- Job: closes the front end of a granite guideway and anchors what sits there.
- Datum: the lower left of three M8 threads in the granite's end; x to the right, z up. The others are at (130, 0) and (65, 80). The granite ends at x = 160.
- Belt tensioner behind the plate: two M5 pull screws at (224.5, 28 ± 10) and a locking screw between them. The belt pulls 400 N rearward.
- Damper, M14 × 1.5, at (216, 128): about 400 N forward when the bridge hits it.
- End cap: M4 screws at (-15, 134), (185, -30) and (235, 105).
- Housing support: M4 screws at (245, 87) and (247, 63).
- A 5 mm cable passes at (220, -8).
- Room inside the covers: x from -38 to 260, z from -52 to 150, with a bulged right side.
- 300 a year, indoors.

Belt, damper and housing support hang beyond the granite's edge, so the piece is a flat plate bolted to the stone and reaching out to the right. The belt acts 64.5 past the edge: 400 × 64.5 = 25,800 N mm. In a plate 10 thick, even 100 of its height keeps that near 15 MPa.

The thickness is set by the threads. The damper's M14 × 1.5 gets over six turns in 10, and the damper can be screwed in or out to set where it meets the bridge. The locking screw for the tensioner is tapped too; its two pull screws pass through clear holes.

The outline, about 294 × 199, follows the covers a little inside them, so cap and housing close round it.

6061 plate is stiff enough and needs no coating indoors. The outline is laser-cut, and all holes are drilled and tapped in one jig, which keeps belt and damper in line with the bolts.

The model, in CadQuery:

```python
"""Front bulkhead. The brief's datum lies at x = 920, z = 530 here; the granite ends at y = 0, and the plate reaches forward to y = -10."""

import math
import cadquery as cq

DAMPER_D = 14
GUIDE_X = 1015
PULLEY_OD = 38.6
BELT_T = 1.5
CLAMP_HALF = 20.5
ANCHOR_T = 10
TENSION_PITCH = 20
CLAMP_T = 12
BELT_BACK = PULLEY_OD / 2 + BELT_T
BLADE_T = 2
Y_BLADE_SPAN = 73
BLADE_ROOT = BELT_BACK + CLAMP_T / 2
HOUSING_LEFT, HOUSING_RIGHT, HOUSING_BULGE, HOUSING_LOW, HOUSING_TOP = 878, 1146, 1212, 474, 706
HOUSING_T = 1.5
BELLOWS_Z = 680
COVER_BLOCK_D = 22
COVER_BLOCK_SCREW = 12
Y_LIP_Z = 658
Y_DAMPER_X = 1136
Y_BLOCK_ANGLE = 5
Y_BELT_Z = Y_LIP_Z - Y_BLADE_SPAN - BLADE_ROOT
SADDLE_LIP = 107
CLEARANCE = {3: 3.4, 4: 4.5, 5: 5.5, 6: 6.6, 8: 9}


def outline(corners, inset):
    """Lines and tangent arcs inside the corners (x, z, radius), moved inward."""
    points, stops = [cq.Vector(x, z, 0) for x, z, _ in corners], []
    for k, (_, _, radius) in enumerate(corners):
        before = (points[k - 1] - points[k]).normalized()
        after = (points[(k + 1) % len(points)] - points[k]).normalized()
        reach = radius / math.tan(before.getAngle(after) / 2)
        center = points[k] + (before + after).normalized() * math.hypot(radius, reach)
        ends = [points[k] + side * reach for side in (before, after)]
        stops.append([end + (center - end) * (inset / radius) for end in ends])
    path = cq.Workplane("XZ").moveTo(stops[0][1].x, stops[0][1].y)
    for start, end in stops[1:] + stops[:1]:
        path = path.lineTo(start.x, start.y).tangentArcPoint((end.x, end.y), relative=False)
    return path.close()


BULKHEAD_BOLTS = [(920, 530), (1050, 530), (985, 610)]
HOUSING_MIDDLE = (HOUSING_LOW + HOUSING_TOP) / 2
Y_BELT_X = GUIDE_X + SADDLE_LIP + BLADE_T + CLAMP_HALF
ANCHOR_SCREWS = [(Y_BELT_X, Y_BELT_Z + side * TENSION_PITCH / 2) for side in (-1, 1)]

# The cover block sits inside the housing's bulge, turned about the bulge's centre
HOUSING_R = 190
BULGE_R = HOUSING_R - 2 - HOUSING_T
BULGE_RUN, BULGE_RISE = HOUSING_BULGE - HOUSING_RIGHT, HOUSING_MIDDLE - HOUSING_LOW
BULGE_CENTER_X = HOUSING_BULGE - HOUSING_R * math.hypot(BULGE_RUN, BULGE_RISE) / BULGE_RISE
BLOCK_R = BULGE_R - COVER_BLOCK_D / 2 - 2
ANGLE = math.radians(Y_BLOCK_ANGLE)
BLOCK_SEATS = [
    (
        BULGE_CENTER_X + BLOCK_R * math.cos(ANGLE) - z * math.sin(ANGLE),
        HOUSING_MIDDLE + BLOCK_R * math.sin(ANGLE) + z * math.cos(ANGLE),
    )
    for z in (-COVER_BLOCK_SCREW, COVER_BLOCK_SCREW)
]

BULKHEAD = [
    (HOUSING_LEFT, HOUSING_LOW, 18),
    (HOUSING_RIGHT, HOUSING_LOW, 22),
    (HOUSING_BULGE - 4, HOUSING_MIDDLE, 165),
    (HOUSING_RIGHT + 7, BELLOWS_Z + 5, 12),
    (HOUSING_LEFT, BELLOWS_Z + 5, 12),
]
FRONT_CAP_SCREWS = [(905, 664), (1105, 500), (1155, 635)]
STOP_CABLE = (1140, 522)

bulkhead = (
    outline(BULKHEAD, 6)
    .extrude(ANCHOR_T)
    .copyWorkplane(cq.Workplane("XZ", origin=(0, -ANCHOR_T, 0)))
    .pushPoints(BULKHEAD_BOLTS).hole(CLEARANCE[8])
    # Two screws pull the fork, and a third between them locks it.
    .pushPoints(ANCHOR_SCREWS).hole(CLEARANCE[5])
    .pushPoints([(Y_BELT_X, Y_BELT_Z)]).hole(5)
    .pushPoints([(Y_DAMPER_X, Y_LIP_Z)]).hole(DAMPER_D)
    .pushPoints(FRONT_CAP_SCREWS).hole(CLEARANCE[4])
    .pushPoints([STOP_CABLE]).hole(14)
    .pushPoints(BLOCK_SEATS).hole(4)
)

result = bulkhead
```
